- Body of a 160 g classroom robot; children fold it and often reopen its top. 2,000 a year, dry rooms.
- Datum in mm: x from the middle, positive to the robot's left, y back from the front face, z up from the underside.
- Two servos pass out through the sides: axles at y 11, z 19; cases 22.8 high x 12.2, centred at z 24.3; 2.5 mm screws 27.8 apart vertically. Stall torque 0.13 N m each. Outside each wall a 1.5 mm plastic plate spreads the screws' load on the card.
- Controller: 44 mm square body enters the front at z 55.5. Its catches grip 1.6 mm behind the front face.
- A charging plug, 10.6 mm wide, comes up to the controller at x −7 and crosses the front wall.
- Two sensor plugs, 7.62 x 2.54, pass the front at x ±28.8, z 37, slanted 37° to opposite sides. They stand turned in their slots, 11° along and 10° across, and are glued there.
- Battery, 51 g, 74 x 21.5 x 21.5, lies across the bottom at y 59.5.
- Room: 110 wide, 85 deep, 90 high.

Children have to fold it, so it is one blank of 1.5 mm E-flute card, cut by a steel-rule die and folded on thirteen creases to 95 x 76 x 84 mm. The 1.5 mm also suits the controller's catches.

Lid and floor hang on the front wall and tuck in at the rear with 18 mm tongues. The lid is reopened often, so a 22 mm thumb notch exposes a finger hole in its tongue. The floor carries the battery and stays shut: a 20 mm strip of the rear wall hooks into its tongue.

The servo windows are 23.3 x 12.7 mm. Separate screw holes would leave webs of 0.9 mm, so the screws lie in notches that open into the window.

Under the 44 mm controller window, two slits run down to the floor's crease. The flap between them folds in and leaves 14.8 mm for the charging plug. The sensor slots are 8.2 x 2.9 mm and lie at the plugs' 37° slant. A 14 mm flap glues the left rear corner.

The part in CadQuery (millimetres):

```python
"""Box. One blank, folded to a tuck-end carton: lid and floor hang on the front wall and tuck in at the rear."""

import cadquery as cq

BOX_W, BOX_D, BOX_H = 95, 76, 84
CARD = 1.5
FOLD_IN = CARD  # inside radius of a crease
FOLD = FOLD_IN + CARD
LAP = 0.1  # between two layers
UNDER = CARD + LAP  # from an outer face to the layer beneath it
CUT = 0.3  # knife cut between neighbouring flaps
LID_W = BOX_W - 2 * (FOLD + CUT)  # lid and floor lie between the creases of the side walls
TONGUE, TONGUE_R = 18, 8  # tuck-in tongues of lid and floor; the rear wall must bend them 1.8 mm before they come out
DUST, DUST_TAPER = 20, 5  # dust flaps under the lid and over the floor
SEAM, SEAM_Z = 14, TONGUE + 1  # glue flap at the left rear corner, between the tongues
THUMB_W, THUMB_H, THUMB_R = 22, 14, 3  # notch in the top of the rear wall
PULL_W, PULL_H, PULL_Z = 16, 8, 9  # behind it a fingertip hooks into the lid's tongue, so far under the lid's face
LOCK_W, LOCK_H, LOCK_L, LOCK_R = 20, 20, 5.5, 2  # the floor is shut once: a strip of the rear wall hooks into its tongue
LOCK_Z, LOCK_SWING = 5, 0.7  # the hook lies so far over the underside, and sinks so much as it is pulled out
LOCK_SLOT = 3.5  # takes the hook's round crease too; a sharp crease needs the card's thickness, the swing and 0.3
CTL_Z = 55.5  # height of the controller's middle
WINDOW, WINDOW_R = 44, 2  # takes the controller's cover
SLIT = 0.8  # the slits let the wall give; wider than a knife cut
SLIT_X, SLIT_Z = 31, 74
USB_X = -7
TAB_W = 14  # the flap under the USB socket folds in for a Micro-B plug of 10.6 x 8.5; its slits run on to the floor's crease
AXLE_Y, AXLE_Z = 11, 19
SERVO_L, SERVO_W = 22.8, 12.2
SERVO_AX = 6.1  # from the output to the nearer end
SERVO_MID = SERVO_L / 2 - SERVO_AX
SERVO_WINDOW = (SERVO_W + 0.5, SERVO_L + 0.5)
EAR_PITCH = 27.8
EAR_NOTCH = 2.7
PLUG_X, PLUG_Z = 28.8, 37  # where a sensor's plug passes the front wall
ROLL = 37
SLOT_L, SLOT_W = 8.2, 2.9  # the plug turns so far and no further: then it bears on the slot's edges


def span(x0, x1, y0, y1, z0, z1):
    """A block between its faces."""
    middle = ((x0 + x1) / 2, (y0 + y1) / 2, (z0 + z1) / 2)
    return cq.Workplane("XY", origin=middle).box(abs(x1 - x0), abs(y1 - y0), abs(z1 - z0))


def creased(plane, x0, x1, y0, y1, start, end):
    """Card folded round a rectangle on the plane, from start to end along its normal."""

    def rounded(radius):
        return (
            cq.Workplane(plane)
            .workplane(offset=start)
            .center((x0 + x1) / 2, (y0 + y1) / 2)
            .rect(x1 - x0 - 2 * FOLD, y1 - y0 - 2 * FOLD)
            .offset2D(radius)
            .extrude(end - start)
        )

    return rounded(FOLD).cut(rounded(FOLD_IN))


def servo_window():
    """Takes a servo's gear head. The screws lie in notches, as holes would leave webs of 0.9 mm."""
    head = cq.Workplane("YZ", origin=(-BOX_W / 2, 0, 0)).rect(*SERVO_WINDOW).extrude(BOX_W)
    notches = (
        cq.Workplane("YZ", origin=(-BOX_W / 2, 0, 0))
        .slot2D(EAR_PITCH + EAR_NOTCH, EAR_NOTCH, 90)
        .extrude(BOX_W)
    )
    return head.union(notches)


w, inner = BOX_W / 2, BOX_D - UNDER
flap_end = inner - FOLD - CUT

# lid and floor with their tongues
ends = (
    creased("YZ", 0, inner, 0, BOX_H, -LID_W / 2, LID_W / 2)
    .cut(span(-w, w, BOX_D / 2, BOX_D, TONGUE, BOX_H - TONGUE))
    .edges("|Y")
    .edges(cq.selectors.BoxSelector((-w, 0, TONGUE - 1), (w, BOX_D, BOX_H - TONGUE + 1)))
    .fillet(TONGUE_R)
)

# side walls with their dust flaps
outline = (
    cq.Workplane("XY")
    .polyline(
        [
            (w, FOLD + CUT),
            (w, flap_end),
            (w - FOLD, flap_end),
            (w - DUST, flap_end - DUST_TAPER),
            (w - DUST, FOLD + DUST_TAPER),
            (w - FOLD, FOLD + CUT),
        ]
    )
    .close()
    .extrude(BOX_H)
    .mirror("YZ", union=True)
)
flaps = creased("XZ", -w, w, UNDER, BOX_H - UNDER, -BOX_D, 0).intersect(outline)

lock = (
    creased("YZ", 0, BOX_D, LOCK_Z, BOX_H, -LOCK_W / 2, LOCK_W / 2)
    .intersect(span(-w, w, BOX_D - LOCK_L, BOX_D, 0, LOCK_Z + LOCK_H))
    .edges("|Z")
    .edges("<Y")
    .fillet(LOCK_R)
)

# four walls and the glue flap
low, high = UNDER, BOX_H - UNDER
glue_flap = creased("XY", -w, w, 0, inner, low, high).intersect(
    span(w - SEAM, w, BOX_D / 2, BOX_D, low, high)
)
box = (
    creased("XY", -w, w, 0, BOX_D, low, high)
    .cut(span(w - FOLD, w, BOX_D / 2, BOX_D, low, high))
    .union(span(0, w - CARD, BOX_D - CARD, BOX_D, low, high))
    .union(glue_flap)
)
for edge, way in ((0, 1), (BOX_H, -1)):  # room for the creases and tongues, below and above
    box = (
        box.cut(span(FOLD - w, w - FOLD, 0, CARD, edge, edge + way * FOLD))
        .cut(span(-w, CARD - w, FOLD, BOX_D - FOLD, edge, edge + way * (UNDER + FOLD)))
        .cut(span(w - CARD, w, FOLD, inner - FOLD, edge, edge + way * (UNDER + FOLD)))
        .cut(span(w - SEAM, w, inner - FOLD, inner, edge, edge + way * SEAM_Z))
    )
box = box.union(ends).union(flaps)

# rear wall: room for the floor's lock, and the thumb notch
lock_x = LOCK_W / 2 + SLIT
thumb = span(-THUMB_W / 2, THUMB_W / 2, BOX_D - CARD, BOX_D, BOX_H - THUMB_H, BOX_H + THUMB_H)
box = box.cut(
    span(-lock_x, lock_x, BOX_D - CARD, BOX_D, -LOCK_Z - LOCK_H, LOCK_Z + LOCK_H)
).cut(thumb.edges("|Y").fillet(THUMB_R))

# tongues: the lock's slot and the finger hole
slot_z = LOCK_Z - LOCK_SWING
pull_z = BOX_H - PULL_Z
pull = span(-PULL_W / 2, PULL_W / 2, inner - CARD, inner, pull_z - PULL_H / 2, pull_z + PULL_H / 2)
box = box.cut(span(-lock_x, lock_x, inner - CARD, inner, slot_z, slot_z + LOCK_SLOT)).cut(
    pull.edges("|Y").fillet(THUMB_R)
)
box = box.union(lock)

# controller window, slits and plug slots
window = span(-WINDOW / 2, WINDOW / 2, 0, CARD, CTL_Z - WINDOW / 2, CTL_Z + WINDOW / 2)
box = box.cut(window.edges("|Y").fillet(WINDOW_R)).cut(
    span(-SLIT_X, SLIT_X, 0, CARD, SLIT_Z - SLIT / 2, SLIT_Z + SLIT / 2)
)
for side in (-1, 1):
    slit_x = USB_X + side * TAB_W / 2
    plug_slot = (
        cq.Workplane("XZ", origin=(side * PLUG_X, 0, PLUG_Z))
        .transformed(rotate=(0, 0, -side * ROLL))
        .rect(SLOT_L, SLOT_W)
        .extrude(-CARD)
    )
    box = box.cut(span(slit_x - SLIT / 2, slit_x + SLIT / 2, 0, CARD, FOLD, CTL_Z)).cut(plug_slot)

box = box.cut(servo_window().translate((0, AXLE_Y, AXLE_Z + SERVO_MID)))

result = box
```
